A gauge's 4 cm³ reference cavity is pumped and baked through this tube, which is then shut for good and must leak far less than 1e-9 mbar l/s. It stands in the cavity's lid, in a socket 3.1 mm across and 2.5 mm deep with a 2 mm passage below; our closing press squeezes but does not cut, and the pump's coupling needs 26 mm of tube beyond the middle of the jaws. Whatever stays on must fit the parts added later: measured from the lid's outer face, a circuit board at 14 mm and a shield with its top at 24.1 mm, each with a 4 mm hole for it, and solder tails at 34.3 mm. It works at 0 to 50 °C, and 10,000 are used a year.

Soft oxygen-free copper can be brazed into the lid and then welded to itself cold, by pressure alone, so the seal needs no heat after the bake. The jaws squeeze two 0.5 mm walls, 1 mm of copper, down to 0.4 mm.

The part is a 35.5 mm length sawn from 3 x 0.5 mm tube. Its 2 mm bore passes about 12.1 x 0.2³ / 3.55 = 0.027 l/s of air at low pressure, ample for 4 cm³.

The pinch is 7 mm above the lid, halfway to the circuit board. There the tube spreads to 5 mm, which would not pass the board's 4 mm hole. The flattening fades out over 4.5 mm each way, so the tube is round again 2.5 mm before the board and 2.5 mm above the lid, clear of the braze.

The 26 mm tail remains. It passes both holes with 0.5 mm all round and ends 1.3 mm below the level of the solder tails.

The part in CadQuery (millimetres):

```python
"""Pinch tube. The pump's fitting grips its tail through the bake. Round jaws then squeeze the walls to 0.4 and weld them cold,
and the weld is tested for leaks from the pump's side. The jaws do not cut, so the tail stays on.
Heights count from the tube's lower end, on the socket's floor, 2.5 below the lid's outer face"""

import cadquery as cq

PINCH_D = 3
PINCH_WALL = 0.5
PINCH_WELD = 9.5
PINCH_WELD_T = 0.4
PINCH_TAIL = 26
PINCH_L = PINCH_WELD + PINCH_TAIL

half_width, stages = 2.5, (0, 1, 4.5)


def squeezed(whole, shut, end, inset, half_thickness):
    """A round length from end to whole, then flattened to an ellipse at shut"""
    radius = PINCH_D / 2 - inset
    flattened = (
        cq.Workplane("XY", origin=(0, 0, whole))
        .circle(radius)
        .workplane(offset=shut - whole)
        .ellipse(half_width - inset, half_thickness)
        .loft()
    )
    return cq.Workplane("XY", origin=(0, 0, whole)).circle(radius).extrude(end - whole).union(flattened)


tube = cq.Workplane("XY")
for side, end in ((-1, 0), (1, PINCH_L)):
    welded, shut, whole = (PINCH_WELD + side * z for z in stages)
    weld = (
        cq.Workplane("XY", origin=(0, 0, shut))
        .ellipse(half_width, PINCH_WALL)
        .workplane(offset=welded - shut)
        .ellipse(half_width, PINCH_WELD_T / 2)
        .loft()
    )
    half = squeezed(whole, shut, end, 0, PINCH_WALL).cut(squeezed(whole, shut, end, PINCH_WALL, 0.02))
    tube = tube.union(half.union(weld))

result = tube
```
